This is the motor shaft in the two strongest joints of the manipulator, 24 a year. It turns at up to 400 rpm in oil and passes 1.6 N m at peak into a strain wave reducer.

Positions along the axis are from the rear face of the front bearing, rearward positive:
- wave generator, bore 7: −21 to −9
- front bearing, 8 × 16 × 5: −5 to 0
- motor rotor, bore 40: 4 to 26, bonded
- rear bearing, the same: 34 to 39
- brake hub, bore 8: 43 to 50, bonded
- encoder magnet, 6 mm across, on the end face at 52.5

A fixed web ends at 0, and the windings leave a free bore of 53. The bearings slide into their housings, so their inner rings must sit tight and against shoulders. The encoder reads the magnet's field.

The shaft is one piece, 73.5 mm long, with the rotor's 40 mm seat solid on it. A separate hub would add a joint that could run out. It's turned from 316 bar, which is non-magnetic and leaves the encoder's field alone.

Each seat has the fit that its neighbour needs. The 7 mm nose is 0.02 over size, for pressing on the wave generator; at 1.6 N m it sees about 24 MPa in shear. The 8 mm journals are drawn 0.004 over, and the bearings rest against 10 mm shoulders. That is the middle of 8 k5, 8.001 to 8.007, to which both are turned. A grip of 0.008 would lie 0.001 above the band, and too tight a ring uses up the bearing's clearance. Rotor and brake hub get 0.04 of room for adhesive.

A 43 mm collar, 2 mm thick, sets the rotor's place; it clears web and windings. After parting off, the far journal is turned together with the rotor's seat in a collet, so those two run true.

CAD program (CadQuery, mm):

```python
"""Large joint shaft. z runs rearward; the front bearing's rear face lies at z = 67."""

import cadquery as cq

BEARING_GRIP, HUB_GRIP, BOND_GAP = 0.004, 0.02, 0.04  # on the diameter: journals (the middle of 8 k5), pressed hubs, bonded seats
REDUCER_Z = 12
BRAKE_L, JOINT_SHAFT_D, GENERATOR_BORE, GENERATOR_L = 14, 8, 7, 12
SLEEVE_WEB = 9
END_PLATE_T = 8
PILOT_L, FLANGE = 36, 10  # reducer, size 25
MOTOR_BORE, STACK, WINDING = 40, 18, 5  # winding: each end's overhang

sleeve_z = REDUCER_Z + PILOT_L + FLANGE
stack_z = sleeve_z + SLEEVE_WEB + WINDING + 1
plate_z = stack_z + STACK + WINDING + 5
brake_z = plate_z + END_PLATE_T
servo_z = brake_z + BRAKE_L

nose, journal, tail = (GENERATOR_BORE + HUB_GRIP) / 2, (JOINT_SHAFT_D + BEARING_GRIP) / 2, (JOINT_SHAFT_D - BOND_GAP) / 2
rotor, stop, rotor_end = (MOTOR_BORE - BOND_GAP) / 2, stack_z - 2, stack_z + STACK + 2
start, web, end = sleeve_z - GENERATOR_L, sleeve_z + SLEEVE_WEB, servo_z - 3.5

# Half section (r, z), with its chamfers
shaft = (
    cq.Workplane("XZ")
    .polyline([
        (0, start), (nose - 0.5, start), (nose, start + 0.5), (nose, sleeve_z),
        (journal - 0.2, sleeve_z), (journal, sleeve_z + 0.2), (journal, web),
        (5, web), (5, stop - 2),
        (rotor + 1.5, stop - 2), (rotor + 1.5, stop),
        (rotor, stop), (rotor, rotor_end - 0.5), (rotor - 0.5, rotor_end),
        (5, rotor_end), (5, plate_z),
        (journal, plate_z), (journal, brake_z - 2),
        (tail, brake_z), (tail, end - 0.4), (tail - 0.4, end), (0, end),
    ])
    .close()
    .revolve(360, (0, 0, 0), (0, 1, 0))
)

result = shaft
```
